An air-displacement pipette draws up to 1,000 µl by moving a plunger through a fixed 8 x 1 mm O-ring in an 8.1 mm bore. A linear actuator drives it with up to 60 N over 27 mm, the first 21 mm for dosing and the rest for tip ejection; its M3 stud enters the plunger's top face by 5 mm. With the plunger raised, the O-ring's centre lies 41 mm below that face and the bore ends 75 mm below it. The seal must stay airtight through the whole travel, and 25 plungers are needed a year.

The O-ring and bore call for 8 mm diameter, and 21 mm of travel then sweeps 1,056 µl, just over the dose. I start from ground 303 bar and polish it, because the surface running through the ring decides both leakage and wear.

At 47 mm long, the piston still reaches 6 mm past the ring's centre when raised. Fully down, it stops 1 mm short of the bore's end, so little air is left under it. The lower end tapers over 1.5 mm to enter the ring without cutting it.

The top is tapped M3, with 6.5 mm of thread for the 5 mm of stud. A 2 mm cross-hole 11 mm below the top takes a tommy bar for tightening. At the bottom of the travel it is still above the ring's groove, so it neither leaks nor nicks the seal.

CAD program (CadQuery, mm):

```python
"""Piston, upright as in use: its top face is at z = -23 and its lower end at z = -70."""

import cadquery as cq

PIPETTE_FOOT = -70
PISTON_D = 8
PISTON_STROKE = 21
ROD_HEAD = -47
PITCH = {3: 0.5}

PISTON_HEAD, PISTON_END = ROD_HEAD + 3 + PISTON_STROKE, PIPETTE_FOOT
PISTON_SHAPE = [(0, PISTON_END), (PISTON_D / 2 - 0.6, PISTON_END), (PISTON_D / 2, PISTON_END + 1.5), (PISTON_D / 2, PISTON_HEAD), (0, PISTON_HEAD)]

# a thread is drawn at its major diameter
part = (
    cq.Workplane("XZ")
    .polyline(PISTON_SHAPE)
    .close()
    .revolve(360, (0, 0, 0), (0, 1, 0))
    .faces(">Z")
    .workplane(origin=(0, 0, PISTON_HEAD))
    .hole(3 - PITCH[3], 8.5)
    .faces(">Z")
    .workplane(origin=(0, 0, PISTON_HEAD))
    .hole(3, 6.5)
)

# for a tommy bar; it stays above the seal
PISTON_HOLE = (
    cq.Workplane("YZ", origin=(0, 0, PISTON_HEAD - 11))
    .circle(2 / 2)
    .extrude(PISTON_D, both=True)
)

result = part.cut(PISTON_HOLE)
```
